- A can opener's drive shaft, 6.9 mm in diameter and turned by hand, needs a bearing that also ties two sheets together.
- Datum: the back face of a lever 2.5 mm thick. A 2 mm head plate lies on its front. Both have 9 mm holes.
- Behind the datum, a gear on the shaft starts at 4.9 mm and must be kept at that distance.
- In front, a 7 x 13 x 1 mm thrust washer bears on this part.
- The other lever strikes it from the side when the handles are fully open, with a round seat for a 13 mm diameter.
- Side load: 560 N in hard use, 1,680 N at worst, acting on the shaft 9.7 mm behind the datum.
- Greased, washed by hand. 300,000 a year.

Bearing, spacer and fastener can be one piece here: a hollow shoulder rivet in phosphor bronze, which runs well against a steel shaft and can be flared cold.

The flange is 4.8 mm thick, which leaves a gap of 0.1 mm to the gear. Its 13 mm diameter fits the other lever's seat, so it also serves as the open stop.

The body fills the 9 mm holes, and its end is flared over the plate to 11.5 mm across and 1 mm high. That clamps the sheets and gives the thrust washer a face to bear on.

The 7 mm bore leaves 0.1 mm for the shaft and is 10.3 mm long. In hard use the mean pressure is 560 N / (6.9 × 10.3 mm²) = 8 MPa. It is far higher at the flange's free end, because the load overhangs there, 10.05 mm from the bore's middle. With the pressure spread in a straight line, it is 7.9 MPa × (1 + 6 × 10.05 / 10.3) = 54 MPa at that end, and three times that, about 160 MPa, at worst. Greased phosphor bronze takes the first at hand speed. The second is about where it yields when soft enough to flare, so the worst squeeze may dent the bore's edge there a little. A 0.4 mm radius leads the shaft in.

The model, in CadQuery:

```python
"""Bush. A hollow shoulder rivet: its end is flared and flattened over the head plate, and clamps that to the feed lever."""

import cadquery as cq

PLATE_T = 2
LEVER_T = 2.5
BORE, BUSH_D, FLANGE_D, FLANGE_T, BUSH_PEEN, LEAD_IN = 7, 9, 13, 4.8, (11.5, 1), 0.4


def button(d, h):
    """A low round-edged head that stands on z = 0."""
    return cq.Workplane("XY").circle(d / 2).extrude(h).faces(">Z").edges().fillet(0.8 * h)


def rivet_tail(hole, length, peen):
    """A tail that stands on z = 0: swollen to its hole and peened over."""
    tail = cq.Workplane("XY").circle(hole / 2).extrude(length)
    return tail.union(button(*peen).translate((0, 0, length)))


bush = (
    cq.Workplane("XY")
    .circle(FLANGE_D / 2)
    .extrude(-FLANGE_T)
    .union(rivet_tail(BUSH_D, LEVER_T + PLATE_T, BUSH_PEEN))
    .faces(">Z")
    .workplane()
    .hole(BORE)
)
bush = bush.faces(">Z").edges(cq.selectors.RadiusNthSelector(0)).fillet(LEAD_IN)

result = bush
```
